One person fits this rack panel, so it must hang by itself until the screws are in. Design the piece on each ear that does it; 10 N rests on each. Take the centre of the ear's lower middle slot as datum. The ear is 1.9 mm steel. This slot and a second one, 44.45 mm above, are 8.8 mm long and 7.4 mm high; the second should be closed. Behind the lower slot is a rack hole, tapped or with a cage nut, anything from 10-32 to M6. Nothing else may stand behind the ear, which lies flat on the post. Level with the datum, 10.75 mm inboard and clear of the post, a 2.6 mm hole takes a 2.2 x 6.5 mm tapping screw from the rear. The other ear is the same, turned 180°. In front, stay within 6 mm of the ear. Moulds have no slides. 40,000 a year, used indoors.

The smallest rack hole, 10-32, is about 3.96 mm inside its thread, and the rack's two rows of holes, 465.1 mm apart, may be 1.6 mm out, or 0.8 mm at each ear. A moulded pin of 3.8 mm would have only 0.08 mm each way and then not enter. So the pin is a bought steel dowel, 2 x 12 mm, which has 0.98 mm each way. It stands 7.1 mm behind the ear. With the 10 N right at its tip, the root sees 10 x 7.1 / 0.785 mm³ = 90 MPa, which steel bears easily; acetal, which yields at about 65 MPa, would not.

The dowel is pressed from the rear through the 4.9 mm of arm and plug, until it is flush with the arm's front. The hole is 1.95 mm, so the acetal grips it. At the hole's rear end the dowel bears on the acetal with 10 / (2 x 4.9) x (4 + 6 x 7.1 / 4.9) = 13 MPa, which acetal bears easily. In an M6 thread the panel hangs about 1.5 mm low, so it is lifted a little to start the first screw.

One moulding holds the dowel and closes the second slot. Plugs of 8.2 x 6.8 mm fill the two slots with 0.3 mm round them and end flush with the ear's back, so it still lies flat on the post. A 1.8 mm strap joins the round buttons in front. The upper plug is a hollow cup with 0.8 mm walls, against sink marks. The dowel's hole cores the lower plug and leaves at most 3.1 mm beside it, close to the arm's 3 mm.

An arm leads inboard to a 5 mm boss, 5 mm deep, for the screw. Everything draws straight front to back.

The model, in OpenSCAD:

```openscad
/*
Locating pin. A moulding that holds a steel dowel in one mid-U slot of an ear, with a cup that closes the other; only the dowel stands
behind the ear. The dowel, 2 x 12 mm, is bought and not drawn here.

The origin is on the axis of the lower slot, 5 mm in front of the ear; +x is inboard, +y up and +z to the rear.
*/

$fn = 96;
eps = 0.01;

SHEET = 1.9;
RACK_X = 465.1;
MID_U = 44.45;
MID_SLOT_L = 8.8;
SLOT_W = 7.4;
FACE = 5;  // the ear's front
BACK = FACE + SHEET;
GAP = 0.3;  // between a moulding and the coated sheet
DRAFT = 0.5;
DOWEL_HOLE = 1.95;  // grips the 2 mm dowel
CUP_L = MID_SLOT_L - 2 * GAP;
CUP_W = SLOT_W - 2 * GAP;
CUP_WALL = 0.8;
BUTTON_D = 13;
STRAP_W = 6;
STRAP_T = 1.8;
PIN_ARM_W = 8;
PIN_ARM_T = 3;
PIN_SCREW_X = 221.8;
PIN_PILOT_D = 1.75;
PIN_BOSS_D = 5;
PIN_BOSS_H = 5;
PIN_ARM = RACK_X / 2 - PIN_SCREW_X;

// a slot along x, l long over its round ends
module slot(l, w) {
    hull()
        for (x = [-1, 1] * (l - w) / 2)
            translate([x, 0]) circle(d = w);
}

// two buttons on a strap
module strap() {
    translate([0, 0, FACE - STRAP_T])
        linear_extrude(STRAP_T) {
            translate([-STRAP_W / 2, 0]) square([STRAP_W, MID_U]);
            for (y = [0, MID_U])
                translate([0, y]) circle(d = BUTTON_D);
        }
}

// an arm with a boss for the screw
module arm() {
    translate([PIN_ARM / 2, 0, FACE - PIN_ARM_T])
        linear_extrude(PIN_ARM_T)
            slot(PIN_ARM + PIN_ARM_W, PIN_ARM_W);
    translate([PIN_ARM, 0, FACE - PIN_BOSS_H])
        cylinder(d = PIN_BOSS_D, h = PIN_BOSS_H);
}

module pilot() {
    translate([PIN_ARM, 0, FACE - PIN_BOSS_H - eps])
        cylinder(d = PIN_PILOT_D, h = PIN_BOSS_H + 2 * eps);
}

// plugs in the two slots
module plugs() {
    for (y = [0, MID_U])
        translate([0, y, FACE - eps])
            linear_extrude(SHEET + eps)
                slot(CUP_L, CUP_W);
}

// the cup, narrower towards its floor
module cup() {
    r = CUP_W / 2 - CUP_WALL;
    hull()
        for (x = [-1, 1] * (CUP_L - CUP_W) / 2)
            translate([x, MID_U, FACE])
                cylinder(
                    r1 = r - SHEET * tan(DRAFT),
                    r2 = r + eps * tan(DRAFT),
                    h = SHEET + eps
                );
}

// the dowel's hole, through arm and plug
module dowel_hole() {
    translate([0, 0, FACE - PIN_ARM_T - eps])
        cylinder(d = DOWEL_HOLE, h = PIN_ARM_T + SHEET + 2 * eps);
}

difference() {
    union() {
        strap();
        arm();
        plugs();
    }
    pilot();
    cup();
    dowel_hole();
}
```
